In the camera's roll drive, a disc spring clamps a gear on a fixed 15 mm neck, so that the gear slips when the head is knocked. We need the piece that backs this spring.

From the gear's front face, the inner ring of a 15 x 24 x 5 ball bearing starts 7.5 mm ahead; a circlip holds the ring from the other side. The spring is 16.3 mm inside, 31.5 mm outside and 0.8 mm thick. It gives the wanted 690 N when it is pressed to a height of 1.1 mm, with its inner edge toward your part. It must stay centred on the neck.

The housing round the neck turns, and its bore there is 21.5 mm. The bearing's outer ring turns too, and its face begins at 21.1 mm diameter. The space is dry. 100 a year.

Its length sets the clamping force: 7.5 mm less the spring's 1.1 mm leaves 6.4 mm between spring and bearing. A plain ring turned from 303 bar holds that length in one chucking.

The bore is 15.1 mm, free on the neck. The outside is 18.5 mm, so it presses on the bearing's inner ring, stays inside the turning outer ring and clears the housing by 1.5 mm all round.

A nose of 16.2 mm diameter reaches 0.6 mm into the spring and centres it. It ends 0.5 mm short of the gear, so the whole force goes through the spring. The spring's edge bears on the 1.15 mm wide shoulder beside the nose. The ring behind it carries 690 N on 90 mm², or 8 MPa.

CAD program (FreeCAD, mm):

```python
"""Roll spacer. z runs forward along the neck from its rear end: the gear's front face is at z = 31.5, the bearing's inner ring starts at z = 39."""

import FreeCAD as App
import Part
from FreeCAD import Vector

ROLL_BEARINGS = (21, 39)
ROLL_GEAR_X = (26, 28, 31.5)
DISC_SPRING = (16.3, 31.5, 0.8)
DISC_FITTED = 1.1


def turned(*profile):
    """A profile revolved about the z axis."""
    points = [Vector(d / 2, 0, z) for d, z in profile]
    face = Part.Face(Part.makePolygon(points + points[:1]))
    return face.revolve(Vector(0, 0, 0), Vector(0, 0, 1), 360)


seat = ROLL_GEAR_X[2] + DISC_FITTED
spacer = turned(
    (15.1, seat - 0.6),
    (DISC_SPRING[0] - 0.1, seat - 0.6),
    (DISC_SPRING[0] - 0.1, seat),
    (18.5, seat),
    (18.5, ROLL_BEARINGS[1] - 0.3),
    (18.5 - 2 * 0.3, ROLL_BEARINGS[1]),
    (15.1, ROLL_BEARINGS[1]),
)

result = spacer
Part.show(result)
```
